This cap closes the rear of an underwater vehicle's dry housing. Every cable passes through it, and so does the heat of the electronics. Millimetres, from the housing's axis.

- It bolts to a flange with ten M3 threads on a 162 circle. The flange has a 138 bore and a face seal on a mean diameter of 145.5.
- Twenty-two M10 fittings go in from outside, each with an O-ring under its head. Their heads are 18 across, their threads 20 long, and their nuts inside 16 across flats and 5 thick.
- A metal block, 122 wide and 16 high, sits centred on the inner face. Three M4 bolts at x 0 and ±32 hold it and reach 6 into the cap. It brings 60 W, which must reach the sea.
- Outside, retainers leave room for 171.6 across.
- Sea water at 10 m, 0.1 MPa.
- One a year.

Heat rules out plastic, so this is 6061-T6, anodised. I turn it so that the tool marks run round under the flange's face seal, then drill it from the inner face. On the outer face the marks cross under the fittings' O-rings, so that face is finished to Ra 0.8, and the holes are deburred where the drill comes out.

The disc is 171 x 12 mm. The block takes the middle band, so the fittings go above and below: rows of six at 19 mm and rows of five at 38 mm from the centre line, all at 21 mm pitch. That leaves 3 mm between heads and nearly 2 mm between nuts and block, and the outermost nuts still clear the flange's bore.

A plain plate would see 1.25 x 0.1 x (69/12)² = 4.1 MPa at 10 m. Between holes only 10.8 of every 21 mm is metal, so about 8 MPa, which is little for this alloy. The three M4 holes are blind, drilled 9 mm deep, and leave 3 mm of solid metal against the sea, or 2 mm under the tip of the drill's point.

The part in build123d (millimetres):

```python
"""Rear cap. Twenty-two penetrator holes, and three blind M4 for the heat block; z = 0 on the flange"""

import math
from build123d import *

SIDES = (1, -1)
PORT_D, PORT_T = 171, 12
PORT_SCREWS, PORT_PCD = 10, 162
TUBE_L = 300
COLLAR_T = 10
CAP_T = 12
TUBE_Y = PORT_T + COLLAR_T
CAP_Y = TUBE_Y + TUBE_L + COLLAR_T
GLAND_PITCH = 21
GLAND_ROW = 19
GLAND_HOLE = 10.2
GLANDS = [(k * GLAND_PITCH, s * row * GLAND_ROW) for s in SIDES
          for row, ks in ((1, (-2.5, -1.5, -0.5, 0.5, 1.5, 2.5)), (2, (-2, -1, 0, 1, 2))) for k in ks]
BLOCK_GRIP = 44
BLOCK_BOLT_XS = (-32, 0, 32)
CLEAR = {2.5: 2.9, 3: 3.4, 4: 4.5, 5: 5.5, 6: 6.4}
HEAD_ROOM = {3: 6.4, 4: 8, 5: 9.6}
Y = Vector(0, 1, 0)
Z = Vector(0, 0, 1)
UNDER = (Align.CENTER, Align.CENTER, Align.MAX)
CUT = Mode.SUBTRACT


def polar(r, angle):
    return r * math.cos(math.radians(angle)), r * math.sin(math.radians(angle))


def seat(at, out):
    """The place of a screw's head, or of a hole's mouth, on a face that looks toward out."""
    return Location(Plane(at, z_dir=out))


def sunk(seats, depth):
    return [s * Pos(0, 0, -depth) for s in seats]


def disc(d, z0, z1, mode=Mode.ADD, at=((0, 0),)):
    with Locations(*((x, y, (z0 + z1) / 2) for x, y in at)):
        Cylinder(d / 2, abs(z1 - z0), mode=mode)


def drill(seats, d, depth, mode=CUT):
    with Locations(*seats):
        Cylinder(d / 2, depth, align=UNDER, mode=mode)


def screw_holes(seats, m, grip, well=0):
    """Clearance holes under the heads, and wells over them."""
    drill(seats, CLEAR[m], grip)
    if well:
        drill(sunk(seats, -well), HEAD_ROOM[m], well)


def blind_threads(seats, m):
    drill(seats, m, BLIND_THREAD)
    drill(seats, m - PITCH[m], BLIND_DRILLED)


def local(place, seats):
    return [place.inverse() * s for s in seats]


def ring_seats(z, pcd, count, start=90):
    return [seat((*polar(pcd / 2, start + 360 * k / count), z), Z) for k in range(count)]


CAP_PLACE = Pos(0, CAP_Y, 0) * Rot(-90, 0, 0)
RIM_SEATS = ring_seats(0, PORT_PCD, PORT_SCREWS)
GLAND_SEATS = [seat((x, CAP_Y + CAP_T, z), Y) for x, z in GLANDS]
BLOCK_BOLT_SEATS = [seat((x, CAP_Y - BLOCK_GRIP, 0), -Y) for x in BLOCK_BOLT_XS]
BLIND_THREAD, BLIND_DRILLED = 7, 9
PITCH = {2.5: 0.45, 3: 0.5, 4: 0.7, 5: 0.8, 6: 1, 10: 1.5}

with BuildPart() as cap:
    disc(PORT_D, 0, CAP_T)
    chamfer(cap.edges().sort_by(Axis.Z)[-1], 0.5)
    screw_holes(sunk(RIM_SEATS, -CAP_T), 3, CAP_T)
    drill(local(CAP_PLACE, GLAND_SEATS), GLAND_HOLE, CAP_T)
    blind = local(CAP_PLACE, sunk(BLOCK_BOLT_SEATS, BLOCK_GRIP))
    blind_threads(blind, 4)

result = cap.part
```
